Under a drone's hopper, seed and fertiliser fall on a turning disc that throws them out over the field. Heights are from the shaft's shoulder, on which the disc rests.

- The shaft above the shoulder is 8 mm across and 7.5 high, with a flat 3 from its axis. An M4 screw with a 12 mm washer holds the disc from above.
- Granules up to 6 mm fall in a ring between radii of 20 and 42, at up to 0.38 kg/s.
- Speed is 1,250 rpm; peak torque 0.9 N m. The granules should leave at 13 m/s or more round the rim.
- A fixed plate lies 1.5 below. Posts stand round the disc, with their inner sides at a radius of 113.
- A motor of radius 18 hangs down to 15.7 above the shoulder, and a servo down to 27.
- It meets fertiliser, dust and wash water. 300 a year, with spares.

At 131 rad/s a vane must reach a radius of 100 to give 13 m/s. The vanes end at 103 on a disc of 210, which leaves 8 to the posts.

Six radial vanes start at 24, near the inner edge of the falling ring, so little grain lands inside them. They stand 11 above the floor, nearly two granules high, and pass well under the servo.

Glass-filled nylon does not rust in fertiliser and is stiff enough in a 2 mm wall. Moulding makes floor, vanes and hub in one piece. All of them rise from a flat underside, so the mould opens straight and needs no slides. The vanes taper by 1 degree, and their roots are rounded by 1 mm.

The hub is 16 across and 8 high, 0.5 more than the shaft, so the screw clamps it. A flat in its bore carries the torque.

The part in OpenSCAD (millimetres):

```openscad
// Disc. Six radial vanes, and a hub with a flat in its bore; their roots are rounded with half the wall.

$fn = 96;
eps = 0.01;

SPINDLE_FLAT = 3;
DISC_D = 210;
DISC_T = 2;
DISC_HUB_D = 16;
DISC_HUB_H = 8;
DISC_HUB_DRAFT = atan(0.2 / DISC_HUB_H);
DISC_BORE = 8.1;
VANES = 6;
VANE_R = [24, 103];
VANE_T = 2;
VANE_H = 11;
VANE_DRAFT = 1;
DISC_FILLET = 1;
FILLET_STEPS = 16;


// Half section of a drafted wall, r wide at the floor (y = 0), with a rounded root.
module wall_profile(r, h, draft) {
    foot = r + DISC_FILLET * (1 / cos(draft) - tan(draft));
    polygon(concat(
        [[0, -DISC_T / 2], [foot, -DISC_T / 2]],
        [for (i = [0 : FILLET_STEPS])
            let (a = 270 - (90 - draft) * i / FILLET_STEPS)
            [foot + DISC_FILLET * cos(a), DISC_FILLET * (1 + sin(a))]],
        [[r - h * tan(draft), h], [0, h]]
    ));
}


module hub() {
    rotate_extrude()
        wall_profile(DISC_HUB_D / 2 - DISC_T * tan(DISC_HUB_DRAFT),
                     DISC_HUB_H - DISC_T, DISC_HUB_DRAFT);
}


module vane() {
    length = VANE_R[1] - VANE_R[0] - VANE_T;

    rotate([90, 0, 90])
        linear_extrude(height = length, center = true)
            for (side = [0, 1])
                mirror([side, 0])
                    wall_profile(VANE_T / 2, VANE_H, VANE_DRAFT);

    // round ends
    for (x = [-length / 2, length / 2])
        translate([x, 0, 0])
            rotate_extrude()
                wall_profile(VANE_T / 2, VANE_H, VANE_DRAFT);
}


module disc_bore() {
    difference() {
        circle(d = DISC_BORE);
        translate([SPINDLE_FLAT + 0.05, -DISC_BORE / 2])
            square(DISC_BORE);
    }
}


difference() {
    union() {
        cylinder(d = DISC_D, h = DISC_T, $fn = 360);
        translate([0, 0, DISC_T]) {
            hub();
            for (i = [0 : VANES - 1])
                rotate([0, 0, i * 360 / VANES])
                    translate([(VANE_R[0] + VANE_R[1]) / 2, 0, 0])
                        vane();
        }
    }
    translate([0, 0, -eps])
        linear_extrude(height = DISC_HUB_H + 2 * eps)
            disc_bore();
}
```
